In a screen printer for rulers, a flat disc carries the work under a squeegee. A bought roller supports the disc from below at the print station. This part holds the roller on the machine's deck.

Heights are from the deck's top; radii are from the disc's axis.
- The disc's underside is at 49 mm.
- The roller is 36 mm in diameter and 16 mm wide, with its axis along the radius. It must run between radii 320 and 340.
- Its stud has a 10 mm shank, 18 mm long, then 14 mm of M10 thread for a nut 8.4 mm high. The roller is 1 mm eccentric to the shank, for setting, and its middle stands 10 mm in front of the stud's seat.
- Load: 154 N downward.
- Beyond radius 378 a screw head passes 8 mm below the disc.
- The deck is 9.5 mm steel and may be tapped.
- 360 a year.

The stand only has to hold a stud level at the right height, so it is a plain block of 6061-T6, 60 × 20 × 42 mm, milled and anodised.

The stud's hole is 31 mm above the deck: 49 less the roller's radius of 18. It is 10.2 mm wide, so the stud can be turned until the roller meets the disc, then locked. The 20 mm thickness follows from the stud: its thread starts 2 mm inside the back face, so the nut clamps the block and not the shank.

With its front at radius 340, the block ends at 360 and the stud at 372, clear of the passing screw head. The top stays 7 mm below the disc.

Two M6 screws, 42 mm apart, go down through the block, with heads sunk 10 mm. The roller overhangs the front edge by 10 mm, and the screws sit 10 mm behind it. They share a pull of about 154 N, which is small for M6.

The model, in CadQuery:

```python
"""Roller stand. Its origin is the middle of its foot, on the deck at radius 350; -Y points to the disc's axis.

Places are in the machine's coordinates: Z is from the floor, with the deck's top at 740, and the disc's axis is at X 500, Y 510.
"""

import cadquery as cq

FACED = 16  # the disc's thickness
CLEARANCE = {4: 4.5, 5: 5.5, 6: 6.6, 8: 9, 10: 11, 12: 13.5, 16: 17.5}  # ISO 273, medium
COUNTERBORE = {4: 7.5, 5: 9.5, 6: 11, 8: 14.5, 10: 17.5}
DECK_Z = 740
TABLE_TOP = 805
DISC_UNDER = TABLE_TOP - FACED
ROLLER_D = 36
ROLLER_STAND = (60, 20, 42)
ROLLER_HOLE = 10.2

stand = (
    cq.Workplane("XY")
    .box(*ROLLER_STAND, centered=(True, True, False))
    .faces(">Z")
    .workplane(origin=(0, 0, ROLLER_STAND[2]))
    .pushPoints([(-21, 0), (21, 0)])
    .cboreHole(CLEARANCE[6], COUNTERBORE[6], 10)
    .faces("<Y")
    .workplane(origin=(0, -ROLLER_STAND[1] / 2, DISC_UNDER - ROLLER_D / 2 - DECK_Z))
    .hole(ROLLER_HOLE)
)

result = stand
```
